A pipe spinner slides up and down on two upright bars, 60 mm and 40 mm in diameter, 150 mm apart. Both are held firmly at the bottom, and each has an M12 thread in its top end. This piece joins the tops, so that the thin bar bends with the thick one rather than alone. Its underside is also the upper stop for the 380 kg spinner. The bars' ends stand 20 mm above that underside. Spinning torque pushes the two bars sideways, one each way, with up to 37 kN. Rain, mud and wash-down. One per machine, thirty a year.

To make two bars share a side load, the piece on top has to hold their ends square and at a fixed spacing. A thick block does that with nothing to adjust.

I flame-cut it from 60 mm S355, drawn taut round both bars, with a radius of 48 at the thick one and 36 at the thin one. That leaves 18 and 16 mm of steel round the sockets. The sockets are bored 20 mm deep from below in one set-up, so their spacing is as good as the machine's. If the thin bar's whole 37 kN came out at the top, it would press with 37,000 / (40 × 20) = 46 MPa.

Above each socket 40 mm of solid steel remains, with a 13.5 mm hole for an M12 screw that pulls the bar's end against the socket's floor. The flat underside round the thick bar meets the spinner at the top of its travel.

CAD program (build123d, mm):

```python
"""Yoke."""

from math import acos, atan2, cos, degrees, dist, radians, sin
from build123d import *

BORE_LEAD = 0.5
CLEAR = {3: 3.4, 5: 5.5, 6: 6.6, 8: 9, 10: 11, 12: 13.5, 16: 17.5, 20: 22, 24: 25}  # ISO 273 clearance holes
PIVOT_D = 60
HINGE_D = 40
SPRING_X = 250
ROD_X = 400
YOKE_T = 60
YOKE_SOCKET = 20


def polar(r, angle, centre=(0, 0)):
    return centre[0] + r * cos(radians(angle)), centre[1] + r * sin(radians(angle))


def heading(a, b):
    return degrees(atan2(b[1] - a[1], b[0] - a[0]))


def closed(bends):
    """The face inside a chain of (entry, crown, exit) arcs and plain corners, joined by straight lines."""
    edges = []
    for (entry, crown, leave), (following, _, _) in zip(bends, bends[1:] + bends[:1]):
        if crown:
            edges.append(Edge.make_three_point_arc(entry, crown, leave))
        if dist(leave, following) > 1e-6:
            edges.append(Edge.make_line(leave, following))
    return Face(Wire(edges))


def wrap(*circles):
    """A plate outline drawn taut round circles (x, y, radius), anticlockwise; radius 0 is a corner, a negative one a hollow."""
    normals = [heading(a, b) - degrees(acos((a[2] - b[2]) / dist(a[:2], b[:2]))) for a, b in zip(circles, circles[1:] + circles[:1])]
    bends = []
    for (x, y, r), entry, leave in zip(circles, normals[-1:] + normals[:-1], normals):
        sweep = (leave - entry) % 360 - 360 * (r < 0)
        bends.append((polar(r, entry, (x, y)), r and polar(r, entry + sweep / 2, (x, y)), polar(r, leave, (x, y))))
    return closed(bends)


def half_section(profile):
    """The face of a turned piece's (radius, z) profile, in the XZ plane."""
    return Face(Wire.make_polygon([(r, 0, z) for r, z in profile]))


def drill(points, d, z, depth=None, up=False):
    """Holes along z from the face at z, downward unless up; through if no depth is given."""
    with Locations(*[Pos(x, y, z) * Rot(180 * up, 0, 0) for x, y in points]):
        Cylinder(d / 2, depth or 1000, align=(Align.CENTER, Align.CENTER, Align.MAX), mode=Mode.SUBTRACT)


def bore(points, d, z, floor=0, up=False):
    """Machined bores between the face at z and floor, with a lead-in at each open end; a floor other than 0 is blind."""
    r, s = d / 2, -1 if up else 1
    end = [(r, floor)] if floor else [(r, BORE_LEAD), (r + BORE_LEAD, 0)]
    for x, y in points:
        revolve(Pos(x, y) * half_section([(0, z), (r + BORE_LEAD, z), (r, z - s * BORE_LEAD), *end, (0, floor)]), Axis((x, y, 0), (0, 0, 1)), mode=Mode.SUBTRACT)


SPINNER_POSTS = [(SPRING_X, 0), (ROD_X, 0)]

with BuildPart() as yoke:
    extrude(wrap((SPRING_X, 0, 48), (ROD_X, 0, 36)), YOKE_T)
    bore(SPINNER_POSTS[:1], PIVOT_D, 0, YOKE_SOCKET, up=True)
    bore(SPINNER_POSTS[1:], HINGE_D, 0, YOKE_SOCKET, up=True)
    drill(SPINNER_POSTS, CLEAR[12], YOKE_T)

result = yoke.part
```
